An ion source's filament burns out within a shift or two, so the cathode is pulled off by hand, inside the vacuum chamber. Two of these parts carry it. Heights are from the pole piece's front face.

- Fixed pin: shoulder at −26 mm, where the part stops. From there the pin is 5 mm thick for 4 mm, then tapers to 4.7 mm and ends at 0.
- Pole piece: earthed, 13 mm hole round the pin. Stay 1 mm clear, and shade the hole from sputtered metal.
- Filament: 0.5 mm tungsten wire, its end bent to a hook 9.5 mm inside. A washer and a 1/4-28 nut clamp it.
- Up to 25 A through wire and pin.
- The pair must come off with less than 30 N, yet hold with the axis horizontal.
- The case runs at about 460 °C. No grease, no trapped air.
- 300 a year.

A grip that needs no tool has to be a spring, and here it must also carry 25 A. The stem is a tube, 6.4 mm outside and 4.8 mm inside, slit into four fingers 20 mm long. The pin's 5 mm band spreads each by 0.1 mm, 16 mm from its root: 3 × 193,000 × 0.24 mm⁴ × 0.1 / 16³ = 3.4 N. At a friction of 0.35, four fingers hold with about 5 N, or 10 N for the pair. The force after heating is to be tested.

Stainless steel 316LN keeps more strength when hot than plain 316. The part is turned from bar, then slit.

A knurled flange, 22 mm wide, gives fingers a grip and covers the 13 mm hole. It stands 2.7 mm off the pole piece.

On top, a 9.4 mm pilot centres the wire's hook. It is 0.35 mm high, lower than the wire, so the washer clamps the wire. A 1.2 mm cross hole vents the bore.

The part in build123d (millimetres):

```python
"""Cathode support. Its four fingers grip the cathode pin with about 5 N of friction; its flange shades the hole in the pole piece.
Here z = 0 is the flange's underside, 2.7 mm in front of the pole piece's front face; the stem points down."""

from collections import namedtuple
from math import cos, pi, radians, sin, tan
from build123d import *

Thread = namedtuple("Thread", "name d pitch drill clear")
CLAMP = Thread("1/4-28", 6.35, 0.907, 5.45, 6.8)
EDGE = 0.4  # broken edges
LEAD_IN = 0.6  # chamfer that starts a thread or a pin
POINT = 118  # drill point
HEIGHT = 164
VENT_D = 1.2
RELIEF_W = 1.6
SLIT_W = 0.6
CATHODE_PIN_L, CATHODE_PIN_SUNK = 26, 26
KNURL_PITCH, KNURL_ROW, KNURL_DEPTH = 1.1, 0.8, 0.2
FLANGE_D, FLANGE_T, FLANGE_GAP, SUPPORT_D, SUPPORT_H, SUPPORT_STUD = 22, 3.3, 2.7, 12.3, 11.5, 6.5
FINGER_D, FINGER_BORE, FINGER_L, VENT_BORE = 6.4, 4.8, 20, 4.6
PILOT_D = 9.4
PILOT_H = 0.35
PIN_Z = HEIGHT - CATHODE_PIN_SUNK
FLANGE_Z = HEIGHT + FLANGE_GAP
STEM_L = FLANGE_Z - PIN_Z
VENT_Z = FLANGE_T + VENT_D
UP = (Align.CENTER, Align.CENTER, Align.MIN)


def spots(r, *angles):
    return [(r * cos(radians(a)), r * sin(radians(a))) for a in angles]


def disc(d, z0, z1, at=((0, 0),), mode=Mode.ADD):
    with Locations(*[(x, y, z0) for x, y in at]):
        Cylinder(d / 2, z1 - z0, align=UP, mode=mode)


def holes(d, z0, z1, at=((0, 0),)):
    disc(d, z0, z1, at, Mode.SUBTRACT)


def drilled(d, mouth, bottom):
    """A blind hole on the axis, with the drill's point."""
    holes(d, min(mouth, bottom), max(mouth, bottom))
    countersink(d, POINT, bottom, 1 if bottom > mouth else -1)


def vent(z):
    with Locations(Plane.XZ.shift_origin((0, 0, z))):
        Cylinder(VENT_D / 2, SUPPORT_D, align=UP, mode=Mode.SUBTRACT)


def countersink(d, angle, face, way, at=((0, 0),)):
    """way: 1 if it goes up from the face, -1 if down."""
    with Locations(*[Pos(x, y, face) * Rot(180 * (way < 0), 0, 0) for x, y in at]):
        Cone(d / 2, 0, d / 2 / tan(radians(angle / 2)), align=UP, mode=Mode.SUBTRACT)


def knurl(d, z0, z1):
    """Diamond knurl: staggered rows of pyramids whose tips lie on the diameter."""
    teeth, rows, floor = round(pi * d / KNURL_PITCH), round((z1 - z0) / KNURL_ROW), d / 2 - KNURL_DEPTH
    rise = (z1 - z0) / rows
    with BuildPart() as tooth:
        with BuildSketch(Plane.YZ.offset(floor - KNURL_DEPTH / 5)):
            Polygon(*[(0.45 * KNURL_PITCH * x, 0.9 * rise * y) for x, y in spots(1, 0, 90, 180, 270)], align=None)
        loft([tooth.pending_faces[0], Vertex(d / 2, 0, 0)])
    holes(d, z0, z1)
    disc(2 * floor, z0, z1)
    with Locations(*[Pos(0, 0, z0 + row * rise) * Rot(0, 0, 360 * (k + row / 2) / teeth) for row in range(1, rows) for k in range(teeth)]):
        add(tooth.part)


def slits(z0, z1):
    with Locations(Pos(0, 0, z0), Pos(0, 0, z0) * Rot(0, 0, 90)):
        Box(FINGER_D + 1, SLIT_W, z1 - z0, align=UP, mode=Mode.SUBTRACT)


def bevel(size, *circles):
    """Chamfers the round edges about the axis that are given as (diameter, height)."""
    chamfer([e for e in edges().filter_by(GeomType.CIRCLE) for d, z in circles
             if abs(e.radius - d / 2) < 0.001 and (e.arc_center - Vector(0, 0, z)).length < 0.001], size)


def root(thread):
    return round(thread.d - 1.3 * thread.pitch, 1)


def relief(thread, z0, z1):
    """The groove that lets a thread be screwed home to its shoulder."""
    holes(thread.d, z0, z1)
    disc(root(thread), z0, z1)


seat = FLANGE_T + SUPPORT_H
with BuildPart() as support:
    disc(FINGER_D, -STEM_L, 0)
    disc(FLANGE_D, 0, FLANGE_T)
    disc(SUPPORT_D, FLANGE_T, seat)
    disc(CLAMP.d, seat, seat + SUPPORT_STUD)
    disc(PILOT_D, seat, seat + PILOT_H)  # lower than the wire: it centres the hook under the washer's face
    relief(CLAMP, seat + PILOT_H, seat + PILOT_H + RELIEF_W)
    bevel(EDGE, (FLANGE_D, 0), (FLANGE_D, FLANGE_T))
    bevel(LEAD_IN, (CLAMP.d, seat + SUPPORT_STUD))
    knurl(FLANGE_D, LEAD_IN, FLANGE_T - LEAD_IN)
    holes(FINGER_BORE, -STEM_L, CATHODE_PIN_L + 1 - STEM_L)
    drilled(VENT_BORE, -STEM_L, VENT_Z + VENT_D)
    bevel(EDGE, (FINGER_BORE, -STEM_L))
    vent(VENT_Z)
    slits(-STEM_L, FINGER_L - STEM_L)

result = support.part
```
